- Closes the battery bay under a floor robot and carries the pack: 400 g, 135 x 38 mm with its long edges rounded to 9 mm, resting at z 12 and centred at (0, -59).
- Datum: the robot's axis on the floor; y to the rear, z up, mm.
- Chassis opening: x ±71.2, y -85.7 to -32.3. Two bays at x ±45.3 to ±62.2 run on to y -101.7.
- The outside continues the belly: flat at z 10, rising into round dishes of radius 29 about (±93, -81). From 111 off the axis it also rises toward the front, by 0.5 at the bays' outer corners.
- In the bays, recesses 8.2 wide end at z 13.4 at (±54, -97), with holes for 2.2 mm screws.
- Behind the opening the chassis floor lies at z 10 to 12. Above it are free slots, 13 wide at x ±35, back to y -29.5.
- Transit shock of 40 g: 157 N from the pack.
- The owner opens it with a screwdriver. 60,000 a year.

The owner should handle few screws, so two tongues hold the rear edge and only the front is screwed. Each tongue is 11 mm wide and reaches 2.4 mm over the chassis floor.

The cover is a 2 mm ABS skin, injection moulded, that follows the belly and bends up round the brush dishes. Inside, a flat bed is cut where those dishes would lift the pack, which leaves the wall thin at two corners.

Under shock the screws take about 67 N together. Each ear then carries 33 N at 11.5 mm from its root, where it is 16.5 mm wide: 383 N mm / 11 mm³ = 35 MPa. ABS bears that briefly.

Round bosses, 7.8 across, fill the recesses and meet their ends at z 13.4. The screw heads sit at z 12, so their 1.8 mm stays within the belly. The mould parts along the belly and steps up under the tongues.

The part in build123d (millimetres):

```python
"""Battery cover."""

from functools import cache
from math import copysign, radians, tan
from build123d import *

SIDES = (1, -1)  # left, right
WALL = 2
DRAFT = 0.6
LEAN = tan(radians(DRAFT))
CORNER_R = WALL / 2
SMALL_CLEAR = 2.5
LUG = 1.4  # what a small screw clamps
BODY_R = 158
FRONT_R = 152
EDGE_R = 3
BELLY_Z, RIM_Z, SLOPE_R, RIM_R = 10, 17, 116, 142
FLOOR_Z = BELLY_Z + WALL
KERB_Z = RIM_Z + WALL
SEAM_Z = 30
SHOULDER = ((130, -4.5), (170, 19.5))  # the step behind the bumper's ends
PACK = (135, 38, 38)
PACK_Y = -59
LID_X, LID_Y, LID_EAR, LID_SCREW, TONGUE_X = 71, (-85.5, -32.5), (45.5, 62, -101.5), (54, -97), 35
DISH, DISH_R, DISH_Z = (93, -81), 29, 16.5


def both(*points):
    """Each point and its mirror image across the robot's centre line."""
    return [(side * x, y) for x, y in points for side in SIDES]


def facing_up(face):
    return face if face.normal_at().Z > 0 else -face


def outline(*corners):
    """A sketch through corners (x, y), or (x, y, radius) where one is rounded; a negative radius is a chamfer."""
    face = facing_up(Face(Wire.make_polygon([c[:2] for c in corners])))
    for radius in sorted({c[2] for c in corners if len(c) > 2 and c[2]}):
        spots = [Vector(*c[:2]) for c in corners if c[2:] == (radius,)]
        vertices = [v for v in face.vertices() if any((Vector(v) - s).length < 1e-6 for s in spots)]
        face = face.fillet_2d(radius, vertices) if radius > 0 else face.chamfer_2d(-radius, -radius, vertices)
    return facing_up(face)


def rect(x0, x1, y0, y1, r=0):
    return outline((x0, y0, r), (x1, y0, r), (x1, y1, r), (x0, y1, r))


def plate(at, w, h, r=0, angle=0):
    """A rectangle of w by h about a point, turned by angle."""
    return Pos(*at) * Rot(0, 0, angle) * rect(-w / 2, w / 2, -h / 2, h / 2, r)


def disc(at, d):
    return Pos(*at) * Face(Wire.make_circle(d / 2))


def faces_of(sketch):
    return [f for s in sketch for f in faces_of(s)] if isinstance(sketch, (list, tuple)) else list(sketch.faces())


def prisms(sketch, z0, z1, draft_angle=DRAFT, plane=Plane.XY):
    """The sketch, true to size at z0, drawn out to z1; its walls lean in by the draft on the way."""
    solids, way = [], (0, 0, copysign(1, z1 - z0))
    for face in faces_of(sketch):
        solid = Solid.extrude(Pos(0, 0, z0) * face, (0, 0, z1 - z0))
        if draft_angle:
            walls = [f for f in solid.faces() if f.bounding_box(optimal=False).size.Z > abs(z1 - z0) / 2]
            solid = solid.draft(walls, Plane((0, 0, z0), z_dir=way), draft_angle)
        solids.append(plane.location * solid)
    return solids


def prism(sketch, z0, z1, draft_angle=DRAFT, plane=Plane.XY):
    return prisms(sketch, z0, z1, draft_angle, plane)[0]


def pocket(sketch, z0, z1, draft_angle=DRAFT, plane=Plane.XY):
    """Feature: a drafted cut that opens at z0."""
    add(prisms(sketch, z0, z1, draft_angle, plane), mode=Mode.SUBTRACT)


def posts(points, d, z0, z1, draft_angle=DRAFT, plane=Plane.XY):
    return prisms([disc(p, d) for p in points], z0, z1, draft_angle, plane)


def bores(points, d, z0, z1, lead=0.0, draft_angle=0, plane=Plane.XY):
    """Round holes that open at z0, with a lead-in chamfer there."""
    way, r = copysign(1, z1 - z0), d / 2
    mouth = [(r + lead, z0), (r, z0 + way * lead)] if lead else [(r, z0)]
    tool = spun((0, z0), *mouth, (r - abs(z1 - z0) * tan(radians(draft_angle)), z1), (0, z1))
    return [plane.location * Pos(*p) * tool for p in points]


def bosses(*sizes, **options):
    """Feature: round bosses."""
    add(posts(*sizes, **options))


def holes(*sizes, **options):
    """Feature: round holes."""
    add(bores(*sizes, **options), mode=Mode.SUBTRACT)


def spun(*corners, start=180, arc=360):
    """The profile (r, z[, corner radius]) revolved about z."""
    return Solid.revolve(Rot(0, 0, start) * Plane.XZ.location * outline(*corners), arc, Axis.Z)


def remove(*solids):
    add(list(solids), mode=Mode.SUBTRACT)


def edge_of_body(inset):
    """The body's edges are round outside, and chamfered inside to keep the wall even."""
    return 0.6 * (inset - EDGE_R) if inset else EDGE_R


def rear_zone(inset=0):
    """The plan behind the bumper's ends."""
    (x0, y0), (x1, y1) = [(x, y + 1.2 * inset) for x, y in SHOULDER]
    return outline((x0, y0), (x1, y1), (x1, 200), (-x1, 200), (-x1, y1), (-x0, y0))


@cache
def hull(lift=0, inset=0, top=SEAM_Z):
    """The chassis as one solid; lifted and set in, it is the room inside."""
    def side(r, z):
        return r - inset + (z - SEAM_Z) * LEAN, z

    belly, rim = BELLY_Z + lift, RIM_Z + lift
    dish = spun((0, 0), (DISH_R + 2, 0), (DISH_R + 2, BELLY_Z - 0.8), (DISH_R - 2.5, BELLY_Z + 1.2, 8), (DISH_R - 9, DISH_Z, 6), (0, DISH_Z), start=90)
    front = spun((0, belly), (SLOPE_R, belly, 40), (RIM_R, rim), (*side(FRONT_R, rim), CORNER_R if inset == WALL else 0), side(FRONT_R, top), (0, top), start=90)
    rear = spun((0, belly), (*side(BODY_R, belly), edge_of_body(inset)), side(BODY_R, top), (0, top), start=270)
    zone = prism(rear_zone(inset), top + 1, 0)
    rear, front = rear & zone, front - zone
    with BuildPart() as body:
        add([front, rear])
        remove(*[Pos(*p, lift) * dish for p in both(DISH)])
    return body.part


def battery_cover_outline(grow=0):
    (front, rear), (x0, x1, ear), g = LID_Y, LID_EAR, grow
    half = [(x0 - g, front - g, 0.8), (x0 - g, ear - g, 5 + g), (x1 + g, ear - g, 5 + g), (x1 + g, front + 1 - 0.6 * g, 0.8),
            (LID_X + g, front + 6 - 0.6 * g, 11 + g), (LID_X + g, rear + g, 13 + g)]
    return outline(*half, *[(-x, y, r) for x, y, r in reversed(half)])


def skin(sketch):
    """The part of the belly's wall that lies within the sketch."""
    return (prism(sketch, 0, SEAM_Z - 1, 0) & hull()) - hull(WALL, 1)


def tongue_profile():
    rear = LID_Y[1]
    return outline((rear - 4.5, FLOOR_Z - 0.5), (rear, FLOOR_Z - 0.5), (rear, FLOOR_Z + 0.1), (rear + 2.6, FLOOR_Z + 0.1),
                   (rear + 2.6, FLOOR_Z + 1.2), (rear + 1, FLOOR_Z + 1.8), (rear - 4.4, FLOOR_Z + 1.8))


with BuildPart() as cover:
    add(skin(battery_cover_outline()))
    bosses(both(LID_SCREW), 7.8, FLOOR_Z - 0.5, FLOOR_Z + LUG, 0)
    add([prism(tongue_profile(), x - 5.5, x + 5.5, 0, Plane.YZ) for x in (TONGUE_X, -TONGUE_X)])
    pocket(plate((0, PACK_Y), PACK[0] + 1, PACK[1] - 8), FLOOR_Z, KERB_Z, 0)  # a flat bed for the pack
    holes(both(LID_SCREW), 5.4, BELLY_Z - 1, FLOOR_Z)
    holes(both(LID_SCREW), SMALL_CLEAR, BELLY_Z, KERB_Z)

result = cover.part
```
